A welding robot must show its type, supply voltage, reach, payload and mass on its base, readable for the machine's whole life. The place for this is a flat, painted cast-iron wall with a free area 54 mm high and about 100 mm long, between the foot's ledge and the rim of a battery compartment; live cables run behind the wall, so it is not to be drilled. Nothing loads the piece, but it meets grinding dust, ultraviolet light from the arc, oily gloves and solvent wipes, and 300 are needed a year.

The text has to outlast solvents and ultraviolet light, which rules out a printed film. Thin 5052-H32 aluminium sheet takes a lasting engraved mark and doesn't rust.

The blank is 64 by 28 mm. That gives room for several lines of text and leaves 26 mm of the free height, so it need not be placed exactly. At 0.61 mm thick it lies close to the wall and offers little edge to catch a glove. The corners have 2 mm radii, because a sharp corner is where a plate starts to lift.

It is bonded to the paint, since the wall may not be drilled, and so has no holes. Laser cutting suits a plain outline and needs no tool; tumbling then takes the burr off all edges at once.

The model, in CadQuery:

```python
"""Rating plate."""

import cadquery as cq

RATING_PLATE = (-32, 32, -14, 14, 2)
LABEL_T = 0.61

u0, u1, v0, v1, r = RATING_PLATE

result = (
    cq.Workplane("XY", origin=(u0, v0, 0))
    .box(u1 - u0, v1 - v0, LABEL_T, centered=False)
    .edges("|Z")
    .fillet(r)
)
```
